A nesting box has three bays between hanging panels. This part is one bay's floor, from which eggs roll forward under a lid. Datum: bay's middle, panels' front faces, shelf.

- Panels: 15 mm thick, centred at x = ±140, y = 0 to 310, feet at z = 92. Pilot holes for 3.5 x 13 mm tapping screws, driven upward: y = 15 and 194 at the right, 62, 116 and 272 at the left. Identical parts at 280 mm pitch share these panels.
- Lid: rests at z = 87. Its 5 mm pins (y = -14, z = 86, x = ±127.5 to ±135) have flats 3.4 mm apart, upright only when it is turned back 130°. Its skirt leaves 269 mm across, to y = -165.
- Holds six eggs, 44 x 58 mm.
- 100 N on the floor, 50 N anywhere on the lid.
- Drops off downward for hosing.
- Outdoors, -20 to 45 °C.
- 60,000 a year.

Eggs must roll from rest, yet hens need grip. Rounded ridges 4 mm wide and 0.25 mm high hold a 22 mm radius egg up to a 13% slope, so the nest floor falls 16%. Ahead of y = 15 it falls 3%, which keeps the collector shallow, and five slots drain its lowest line.

The part is injection moulded in UV-stabilised impact polypropylene, 2 mm thick, with walls tapered 5° to leave the mould. Ribs 11 mm deep stiffen the floor, and two hollow feet level it on a shelf.

Five sockets reach under the panels at the pilot holes. Each is 30 mm long, so the next tray's fit between them. Their 3 mm seats leave 10 mm of screw in the panel. The front hole on each side is round; the others are slots with 1 mm of play each way for moulding scatter.

The forks have 5.6 mm bores and 3.9 mm throats, which pass the pins only by their flats.

The model, in CadQuery:

```python
"""Tray."""

import math
import cadquery as cq

PITCH = 280
DEPTH = 310
WALL, ROOT_R, PLAY, DRAFT, RIB_DRAFT = 2, 0.8, 0.3, 1, 0.5
FOOT_Z = 92  # the panels stand at this height
PANEL_T = 15
TRAY_W = PITCH - PANEL_T - 2 * PLAY
TRAY_FRONT, TRAY_DRAFT, TRAY_R, REAR_R = -158, 5, 10, 6
RIM_Z, REAR_DIP = 87, 2
NEST_FALL, KINK_Y, COLLECTOR_FALL, LOW_Y = 0.16, 15, 0.03, -141  # the floor falls all the way to the front
DRAINS, DRAIN_PITCH, DRAIN_Y, DRAIN_W, DRAIN_L = 5, 50, -130, 4, 25  # slots at its lowest line
RIDGE_Y, RIDGE_ROWS, RIDGE_PITCH, RIDGE_SPAN = 276, 25, 10, 228
RIDGE_W, RIDGE_H = 4, 0.25  # so low that an egg at rest rolls over them
RIDGE_GAP, RIDGE_SHIFT, DIAMOND_ROWS = 17, 16, 8
RIB_T, RIB_H, RUNNERS, RUNNER_PITCH = 0.9, 11, 3, 60  # shallow ribs under the floor
CROSS_Y, CROSS_RIBS, CROSS_PITCH, CROSS_L = 30, 8, 35, 244
FEET_X, FEET_Y, FEET_D, FEET_T = 100, 275, 22, 1.2  # two cored feet keep the rim level on a shelf
SPRUE_Y, SPRUE_D = -20, 4  # stub of the sprue
SOCKETS = ((1, 15), (-1, 62), (-1, 116), (1, 194), (-1, 272))  # side and y of each screw
SOCKET_L, SOCKET_H = 30, 16
SOCKET_T, SEAT_T, HOLE_D, HOLE_SLACK = 1.5, 3, 4, 1.5
HINGE_Y, HINGE_Z, PIN_D = -14, 86, 5
FORK_W, FORK_Z, FORK_RUN = 12, 91, 1
THROAT = 3.9
SIDES = (-1, 1)
COLLECTOR = cq.Plane((0, LOW_Y, 0), (1, 0, 0), (0, -COLLECTOR_FALL, 1))  # the floor's undersides
NEST = cq.Plane((0, KINK_Y, (KINK_Y - LOW_Y) * COLLECTOR_FALL), (1, 0, 0), (0, -NEST_FALL, 1))
SEATS = [(side * PITCH / 2, y) for side, y in SOCKETS]


def symmetric(*half):
    """The corners of an outline, from those of its right half."""
    return [*half, *[(-x, y) for x, y in reversed(half) if x]]


def drafted(length, width, height, draft):
    """A block on a centred rectangle at z = 0, which narrows by the draft towards its other end."""
    inset = abs(height) * math.tan(math.radians(draft))
    return (
        cq.Workplane()
        .rect(length, width)
        .workplane(offset=height)
        .rect(length - 2 * inset, width - 2 * inset)
        .loft()
    )


def peg(x, y, radius, draft):
    """A round peg from z = 0 up to the rim's height, which narrows by the draft."""
    top = radius - RIM_Z * math.tan(math.radians(draft))
    return cq.Solid.makeCone(radius, top, RIM_Z, cq.Vector(x, y, 0))


def low_bar(length, width, height):
    """A low rounded bar along x that lies on z = 0."""
    radius = (width ** 2 / 4 + height ** 2) / (2 * height)
    end, diagonal = (length - width) / 2, radius * math.sqrt(0.5)
    room = cq.Workplane(origin=(0, 0, radius - height)).box(
        2 * length, 2 * width, 2 * height, centered=(True, True, False)
    )
    return (
        cq.Workplane()
        .moveTo(-end - radius, 0)
        .threePointArc((-end - diagonal, -diagonal), (-end, -radius))
        .lineTo(end, -radius)
        .threePointArc((end + diagonal, -diagonal), (end + radius, 0))
        .close()
        .revolve(360, (0, 0, 0), (1, 0, 0))
        .intersect(room)
        .translate((0, 0, height - radius))
    )


def tub(inset):
    """The tray's solid form up to the panels' feet, less inset on its walls and floor."""
    form = drafted(
        TRAY_W - 2 * inset, DEPTH - TRAY_FRONT - 2 * inset, -FOOT_Z - WALL, TRAY_DRAFT
    ).translate((0, (DEPTH + TRAY_FRONT) / 2, FOOT_Z))
    for floor in (COLLECTOR, NEST):
        form = form.cut(
            cq.Workplane(floor).workplane(offset=inset).rect(4 * DEPTH, 4 * DEPTH).extrude(-DEPTH)
        )
    form = (
        form.edges()
        .filter(lambda e: e.Center().z < RIM_Z and e.Center().y < DEPTH - TRAY_R)
        .fillet(TRAY_R - inset)
    )
    return form.faces(">Y").edges("not >Z").fillet(REAR_R - inset)


def over_rim(reach):
    """All that lies above the tray's rim, which rises at the hinge's fork and along the panels."""
    fork = [(HINGE_Y + y, z) for y, z in symmetric((FORK_RUN - FORK_W / 2, FORK_Z), (-FORK_W / 2, RIM_Z))]
    rear_y = DEPTH - REAR_R
    outline = [
        (-reach, RIM_Z), *sorted(fork), (-2 * FORK_RUN, RIM_Z), (-FORK_RUN, FOOT_Z), (rear_y - FORK_RUN, FOOT_Z),
        (rear_y, FOOT_Z - REAR_DIP), (reach, FOOT_Z - REAR_DIP), (reach, reach), (-reach, reach),
    ]
    return cq.Workplane("YZ").polyline(outline).close().extrude(reach, both=True)


def sockets():
    """Boxes, open below, on whose tops the panels are screwed. Those of two neighbours interleave."""
    width = PANEL_T - 2 * PLAY + 2 * WALL
    places = [(side * (PITCH / 2 - WALL), y) for side, y in SOCKETS]
    core = (
        cq.Workplane(origin=(0, 0, -SOCKET_H))
        .placeSketch(
            cq.Sketch().rect(width - 2 * SOCKET_T, SOCKET_L - 2 * SOCKET_T).vertices().fillet(ROOT_R)
        )
        .extrude(SOCKET_H - SEAT_T, taper=DRAFT)
    )
    socket = drafted(width, SOCKET_L, -SOCKET_H, DRAFT).cut(core).val()
    boxes = cq.Workplane().newObject([socket.moved(cq.Location((x, y, FOOT_Z))) for x, y in places]).combine()

    # The front hole of each side is round; the others are slots, for the mouldings' scatter
    top = cq.Workplane(origin=(0, 0, FOOT_Z))
    round_holes = top.pushPoints(SEATS[:2]).circle(HOLE_D / 2).extrude(-SEAT_T)
    slots = (
        cq.Workplane(origin=(0, 0, FOOT_Z))
        .pushPoints(SEATS[2:])
        .slot2D(HOLE_SLACK + HOLE_D, HOLE_D, 90)
        .extrude(-SEAT_T)
    )
    return boxes.cut(round_holes).cut(slots)


def underside():
    """A shallow grid of ribs that follows the nest's floor, two feet and the sprue's stub."""
    cross_ys = [CROSS_Y + n * CROSS_PITCH for n in range(CROSS_RIBS)]
    runner = drafted(RIB_T, 2 * DEPTH, RIB_H + WALL / 2, -DRAFT).val()
    runner_xs = [(n - (RUNNERS - 1) / 2) * RUNNER_PITCH for n in range(RUNNERS)]
    room = cq.Workplane(origin=(0, cross_ys[-1] - 2 * DEPTH, 0)).box(
        2 * DEPTH, 2 * DEPTH, DEPTH, centered=(True, False, False)
    )
    ribs = (
        cq.Workplane()
        .newObject([runner.moved(cq.Location(NEST) * cq.Location((x, 0, -RIB_H))) for x in runner_xs])
        .combine()
        .intersect(room)
    )
    cross_rib = drafted(CROSS_L, RIB_T, RIB_H + TRAY_R, -DRAFT)
    for y in cross_ys:
        floor_z = NEST.origin.z + (y - KINK_Y) * NEST_FALL
        ribs = ribs.union(cross_rib.translate((0, y, max(0, floor_z - RIB_H - PLAY))))

    # Hollow feet
    feet = [(side * FEET_X, FEET_Y) for side in SIDES]
    for x, y in feet:
        ribs = ribs.union(cq.Workplane(obj=peg(x, y, FEET_D / 2, -RIB_DRAFT)))
    ribs = ribs.union(cq.Workplane(obj=peg(0, SPRUE_Y, SPRUE_D / 2, -RIB_DRAFT)))
    for x, y in feet:
        ribs = ribs.cut(cq.Workplane(obj=peg(x, y, FEET_D / 2 - FEET_T, RIB_DRAFT)))
    return ribs


def ridge_row(row):
    """One row of the floor's ridges. The gaps shift from row to row, and so form diamonds."""
    end, y = (RIDGE_SPAN + RIDGE_GAP) / 2, RIDGE_Y - KINK_Y - row * RIDGE_PITCH
    gaps = {(way * (row % DIAMOND_ROWS) + n * DIAMOND_ROWS) * RIDGE_SHIFT for way in SIDES for n in (-1, 0, 1)}
    stops = [-end, *sorted(x for x in gaps if abs(x) < end), end]
    return [
        low_bar(right - left - RIDGE_GAP, RIDGE_W, RIDGE_H)
        .val()
        .moved(cq.Location(NEST) * cq.Location(((left + right) / 2, y, WALL)))
        for left, right in zip(stops, stops[1:])
        if right - left > RIDGE_GAP + RIDGE_W
    ]


tray = underside().union(sockets()).union(tub(0))
tray = tray.cut(tub(WALL)).cut(over_rim(2 * DEPTH))

# A lip on each side wall sets the panel's foot
lip_l = DEPTH - REAR_R - FORK_RUN
lips = (
    cq.Workplane(origin=(0, lip_l / 2, FOOT_Z))
    .rarray(TRAY_W - WALL, 1, 2, 1)
    .rect(WALL, lip_l)
    .extrude(WALL, taper=TRAY_DRAFT)
)
tray = tray.union(lips)

# Drains for rain and wash water
drains = (
    cq.Workplane(origin=(0, DRAIN_Y, -WALL))
    .rarray(DRAIN_PITCH, 1, DRAINS, 1)
    .slot2D(DRAIN_L, DRAIN_W, 90)
    .extrude(TRAY_R)
)
tray = tray.cut(drains)

# Forks for the lid's pins
pin_r = PIN_D / 2 + PLAY
throat_z = math.sqrt(pin_r ** 2 - (THROAT / 2) ** 2)
forks = (
    cq.Workplane("YZ", origin=(0, HINGE_Y, HINGE_Z))
    .moveTo(-THROAT / 2, FORK_W)
    .lineTo(-THROAT / 2, throat_z)
    .threePointArc((0, -pin_r), (THROAT / 2, throat_z))
    .lineTo(THROAT / 2, FORK_W)
    .close()
    .extrude(PITCH / 2, both=True)
)
tray = tray.cut(forks)

ridges = [one for row in range(RIDGE_ROWS) for one in ridge_row(row)]
result = tray.union(cq.Workplane().newObject(ridges))
```
